A plug-in motor starter slides rearward into its cabinet bay, and its steel frame has to be earthed before the power contacts meet the bus, which happens in the last 40 mm of travel. We need the piece that wipes the cabinet's bare steel side wall.

Datum: midway between two M4 threads, one above the other at 16 mm pitch, in the outer face of the frame's post.
- The cabinet wall lies 9.5 mm out from that face. It begins 32 mm in front of the datum and runs rearward.
- The post ends 11 mm behind the datum. It is painted.
- A hinge leaf starts 12 mm in front, and its screw heads stand 7.4 mm out.

Press on the wall with at least 10 N, and survive repeated insertion. Current flows only in an earth fault: 14 kA, cut short by the breaker to an estimated 600,000 A²s. Indoor air, 0 to 50 °C. 3,000 a year.

The piece must be a spring and a conductor at once, so I use age-hardened CuCr1Zr strip, 30 x 0.8 mm, cut by laser, bent and tinned.

A flat foot takes the two screws. The post must be masked under it, 30 mm high and 14 mm deep, before painting: on paint, the screws alone would carry the fault. From it an arm slopes rearward to a rounded hump 47.6 mm behind the datum. The hump therefore meets the wall about 80 mm before the unit is home, well ahead of the power contacts. Free, it stands 11.9 mm off the post, so the wall at 9.5 presses it in by 2.4 mm. Over a free arm of 41.5 mm that gives 3 x 125,000 x 1.28 x 2.4 / 41.5³ = 16 N. The stress at the foot is 16 x 41.5 / 3.2 = 208 MPa, which hardened strip bears and soft copper would not.

Behind the hump the tip bends back to 3.2 mm inside the wall's line, so the wall's front edge rides up a ramp and can't catch it. The section is 24 mm², and the fault warms it by only about 7 K. That doesn't clear the hump, where the current squeezes through a few touching spots. 600,000 A²s in a half cycle of 60 Hz means a peak of about 12 kA, which pushes the contact apart with some 60 N at one spot, or 20 N over three, against the spring's 16 N. It can lift, arc and weld, so a 14 kA earth fault test in the bay has to pass before the clip is released.

CAD program (FreeCAD, mm):

```python
"""Ground clip.

X points out of the post, Y to the front, Z up. The origin is in the middle of the foot's thickness, 0.4 outside the brief's datum.
Of the screws' coordinates only the distance between them is used.
"""

import FreeCAD as App
import Part
from FreeCAD import Vector
from math import atan2, cos, degrees, dist, radians, sin, tan

M4_CLEAR = 4.5
GROUND_CLIP_SCREWS, GROUND_CLIP_W, GROUND_CLIP_T = [(116, 100), (116, 116)], 30, 0.8
GROUND_CLIP = [(0, 7), (0, -7), (11.5, -48), (5.5, -63)]


def turned(point, angle, about=(0, 0)):
    """A point turned anticlockwise about another."""
    u, v, a = point[0] - about[0], point[1] - about[1], radians(angle)
    return about[0] + u * cos(a) - v * sin(a), about[1] + u * sin(a) + v * cos(a)


def polar(radius, angle, centre=(0, 0)):
    return turned((centre[0] + radius, centre[1]), angle, centre)


def bearing(start, end):
    return degrees(atan2(end[1] - start[1], end[0] - start[0]))


def mid(size, centre=0):
    """The span of that size about a centre."""
    return centre - size / 2, centre + size / 2


def strip(path, t, r):
    """The section of a bent strip: path runs along its middle from corner to corner, r is the inside radius."""
    headings = [bearing(a, b) for a, b in zip(path, path[1:])]
    sides = []
    for side in (1, -1):
        edges = []
        last = polar(side * t / 2, headings[0] + 90, path[0])
        for corner, before, after in zip(path[1:], headings, headings[1:]):
            turn = (after - before + 180) % 360 - 180
            entry = polar(-(r + t / 2) * tan(radians(abs(turn) / 2)), before, corner)
            centre = polar(r + t / 2, before + (90 if turn > 0 else -90), entry)
            start = polar(side * t / 2, before + 90, entry)
            edges.append(Part.makeLine(Vector(*last), Vector(*start)))
            last = turned(start, turn, centre)
            middle = turned(start, turn / 2, centre)
            edges.append(Part.Arc(Vector(*start), Vector(*middle), Vector(*last)).toShape())
        end = polar(side * t / 2, headings[-1] + 90, path[-1])
        edges.append(Part.makeLine(Vector(*last), Vector(*end)))
        sides.append(edges)
    ends = []
    for point, heading in ((path[0], headings[0]), (path[-1], headings[-1])):
        a, b = polar(t / 2, heading + 90, point), polar(t / 2, heading - 90, point)
        ends.append(Part.makeLine(Vector(*a), Vector(*b)))
    # once round the outline: down one side, across the end, back up the other side
    return Part.Face(Part.Wire(sides[0] + [ends[1]] + sides[1][::-1] + [ends[0]]))


clip = strip(GROUND_CLIP, GROUND_CLIP_T, 8 * GROUND_CLIP_T).extrude(Vector(0, 0, GROUND_CLIP_W))
clip.translate(Vector(0, 0, -GROUND_CLIP_W / 2))
for z in mid(dist(*GROUND_CLIP_SCREWS)):
    clip = clip.cut(
        Part.makeCylinder(M4_CLEAR / 2, 2 * GROUND_CLIP_T, Vector(-GROUND_CLIP_T, 0, z), Vector(1, 0, 0))
    )

result = clip
Part.show(result)
```
